- In a robot's wrist, this gear takes torque from a bevel gear and turns a larger spur wheel that bends the wrist.
- It turns on a fixed 12 mm stub through a lined bush, 14 mm outside (14.05 mm before it is pressed in) and 15 mm long.
- Datum: the bevel gears' apex on the stub's axis. The supporting link's face is at 11 mm.
- The bevel gear has a soft 18 mm bore and lies at 14 to 23.5 mm. It must turn with this part.
- The driven wheel has 44 teeth, module 1.5, 20°, no shift. It lies at 30 to 38 mm, its axis 54 mm away.
- A thrust shim begins at about 37.7 mm.
- The driven wheel takes 18 N m rated and 30 N m peak, reversing, at 60 rpm.
- 200 a year.

A 54 mm centre distance at module 1.5 makes 72 teeth in all. The wheel has 44, so the pinion has 28 and a 45 mm tip circle. Peak torque here is 30 × 28/44 = 19 N m, with 910 N on the teeth.

One piece carries both jobs. A hub 18.03 mm wide, from 11.2 to 23.5 mm, takes the bevel gear as a press fit. A plain hub wouldn't hold the reversing torque: in an H7 bore at its widest only 0.012 mm of squeeze is left, which slips at about 13 N m (friction 0.12), short of the 19 N m peak. So the 7 mm of hub next to the teeth have a straight knurl of 0.6 mm pitch, 18.1 mm over its 95 crests, which bites into the soft bore; the plain rest centres the bevel gear. In the widest bore the crests overlap by 0.04 mm a side. Hub and gear spring by about half of that, and 0.02 mm bites: 95 × 7 × 0.02 = 13 mm² take the peak's 2100 N at 160 MPa, about half of what soft steel bears. The hub stops 0.2 mm short of the link. The 14.02 mm bore holds the bush and leaves 2 mm of hub wall, 1.7 mm under the knurl. In a bevel gear with an 18.00 mm bore, the knurl's squeeze closes the hub's bore by about 0.035 mm, to 13.985 mm, which could pinch the bush on its stub. So the bevel gear goes on first, then the bore is reamed to 14 H7, and the bush goes in last.

The toothed part runs from 23.5 to 37.7 mm. It needs less width for the mesh, but this way it backs the bevel gear at one end and meets the shim at the other, with no loose spacer. It is turned from heat-treated 42CrMo4 bar, knurled before it is bored, and hobbed, with no hardening afterwards to distort it.

The model, in build123d:

```python
"""Wrist pinion."""

import math
from build123d import *

CLEAR = {3: 3.4, 4: 4.5, 5: 5.5, 6: 6.6, 8: 9, 10: 11, 12: 13.5, 16: 17.5, 20: 22}
TIGHT = 0.02  # bearing seats and ground pins
SPRING_PIN = 4
HUB_SEAT = 14.02
HOME_PIN = 3


def polar(r, angle, about=(0, 0)):
    return about[0] + r * math.cos(math.radians(angle)), about[1] + r * math.sin(math.radians(angle))


def heading(a, b):
    return math.degrees(math.atan2(b[1] - a[1], b[0] - a[0]))


BACKLASH = 0.02
MITRE_BORE = 18
MITRE_HUB = MITRE_BORE + 0.03
KNURL_D, KNURL_L, KNURL_PITCH = MITRE_BORE + 0.1, 7, 0.6  # over the crests; length next to the teeth
WRIST_M = 1.5
WRIST_PINION = 28
HUB_END = 11.2
YAW_HOME = -20
WRIST_PINION_Z = (23.5, 37.7)
KING_HEAD = 12.03
YAW_PIN = (18, 0)
YAW_SCREWS = [(18, -9), (18, 9)]
WAY = {"X": Vector(1, 0, 0), "Y": Vector(0, 1, 0), "Z": Vector(0, 0, 1)}
CUT = Mode.SUBTRACT


def across(axis, level):
    """The sketch plane square to an axis; it has the two other coordinates in their order."""
    return {"X": Plane.YZ.offset(level), "Y": Plane.XZ.offset(-level), "Z": Plane.XY.offset(level)}[axis]


def sites(facing, level, points=((0, 0),)):
    """Places on a face that looks along "+Z", "-Y" and so on."""
    plane, way = across(facing[1], level), WAY[facing[1]] * (1 if facing[0] == "+" else -1)
    return [Plane(plane.from_local_coords(p), x_dir=plane.x_dir, z_dir=way).location for p in points]


def site(facing, level, point=(0, 0)):
    return sites(facing, level, [point])[0]


def outline(*points):
    """A polygon; a third number rounds that corner."""
    if sum(a[0] * b[1] - b[0] * a[1] for a, b in zip(points, points[1:] + points[:1])) < 0:
        points = points[::-1]
    with BuildSketch() as sketch:
        Polygon(*[p[:2] for p in points], align=None)
        for x, y, r in (p for p in points if len(p) > 2 and p[2]):
            fillet(sketch.vertices().sort_by_distance((x, y, 0))[0], r)
    return sketch.sketch


def pad(sketch, axis, start, end, draft=0, mode=Mode.ADD):
    """Extrudes a sketch along an axis; with draft it narrows toward the end."""
    plane = across(axis, start)
    solid = extrude(sketch, abs(end - start), dir=(0, 0, 1), taper=draft, mode=Mode.PRIVATE)
    if plane.z_dir.dot(WAY[axis]) * (end - start) < 0:
        solid = solid.mirror(Plane.XY)
    add(plane * solid, mode=mode)


def pocket(sketch, axis, start, end, draft=0):
    pad(sketch, axis, start, end, draft, CUT)


def turned(*points):
    """Revolves (radius, z) points about Z; a third number chamfers that corner."""
    line = []
    for before, p, after in zip(points[-1:] + points, points, points[1:] + points[:1]):
        line += [polar(p[2], heading(p, q), p) for q in (before, after)] if len(p) > 2 else [p]
    revolve(Plane.XZ * outline(*line), Axis.Z)


def holes(places, d, depth):
    with Locations(*places):
        Cylinder(d / 2, depth, align=(Align.CENTER, Align.CENTER, Align.MAX), mode=CUT)


def tip_radius(module, teeth, shift=0):
    return module * (teeth / 2 + 1 + shift)


def tooth_angle(r, module, teeth, shift=0, backlash=BACKLASH):
    """Half the angle of a 20 degree involute tooth at radius r."""
    alpha = math.radians(20)
    roll = math.acos(min(module * teeth / 2 * math.cos(alpha) / r, 1))
    thickness = module * (math.pi / 2 + 2 * shift * math.tan(alpha)) - backlash
    return math.degrees(thickness / (module * teeth) + math.tan(alpha) - alpha - math.tan(roll) + roll)


def gear_teeth(module, teeth, start, end, shift=0, backlash=BACKLASH):
    """Cuts the gaps of a spur gear, with a tooth on +X."""
    tip = tip_radius(module, teeth, shift)
    root, base = tip - 2.25 * module, module * teeth / 2 * math.cos(math.radians(20))
    low = max(root, base)
    radii = (low, 0.6 * low + 0.4 * tip, tip)
    with BuildSketch(mode=Mode.PRIVATE) as gaps:
        Circle(tip + 1)
        edges = []
        for k in range(teeth):
            a, b = 360 * k / teeth, 360 * (k + 1) / teeth
            up, down, after = ([polar(r, mid + side * tooth_angle(r, module, teeth, shift, backlash)) for r in (root, *radii)] for mid, side in ((a, -1), (a, 1), (b, -1)))
            edges += [Edge.make_three_point_arc(*up[1:]), Edge.make_line(up[3], down[3]), Edge.make_three_point_arc(*down[:0:-1]), Edge.make_line(down[0], after[0])]
            if base > root:
                edges += [Edge.make_line(*up[:2]), Edge.make_line(*down[:2])]
        add(Face(Wire(edges)), mode=CUT)
    pocket(gaps.sketch, "Z", start, end)


def knurl(d, pitch, start, end):
    """Cuts the 90 degree grooves of a straight knurl; d is measured over its crests."""
    count = round(math.pi * d / pitch)
    with BuildSketch(mode=Mode.PRIVATE) as gaps:
        Circle(d / 2 + 1)
        Polygon(*[polar((d - k % 2 * pitch) / 2, 180 * k / count) for k in range(2 * count)], align=None, mode=CUT)
    pocket(gaps.sketch, "Z", start, end)


def wrist_gear_blank(teeth, face, hub=True, shift=0):
    """Z is measured from the apex of the mitre gear that is pressed on the hub."""
    tip, r, (a, b) = tip_radius(WRIST_M, teeth, shift), MITRE_HUB / 2, face
    with BuildPart() as part:
        if hub:
            step, stock = a - KNURL_L, KNURL_D / 2 + 0.1  # the knurl is cut out of this stock
            turned((HUB_SEAT / 2, HUB_END, 0.3), (r, HUB_END, 0.5), (r, step), (stock, step), (stock, a), (tip, a), (tip, b), (HUB_SEAT / 2, b, 0.3))
        else:
            turned((KING_HEAD / 2 + TIGHT, a, 0.3), (tip, a), (tip, b), (KING_HEAD / 2 + TIGHT, b, 0.3))
    return part.part


teeth = WRIST_PINION
face = WRIST_PINION_Z
hub = True
shift = 0

with BuildPart() as part:
    add(wrist_gear_blank(teeth, face, hub, shift))
    gear_teeth(WRIST_M, teeth, *face, shift)
    if hub:
        knurl(KNURL_D, KNURL_PITCH, face[0] - KNURL_L, face[0])  # carries the reversing torque into the mitre gear's soft bore
    if not hub:
        holes(sites("+Z", face[1], YAW_SCREWS), CLEAR[5], face[1] - face[0])
        holes([site("+Z", face[1], YAW_PIN)], SPRING_PIN, face[1] - face[0])
        holes([site("+Z", face[1], (YAW_HOME, 0))], HOME_PIN, face[1] - face[0])

result = part.part
```
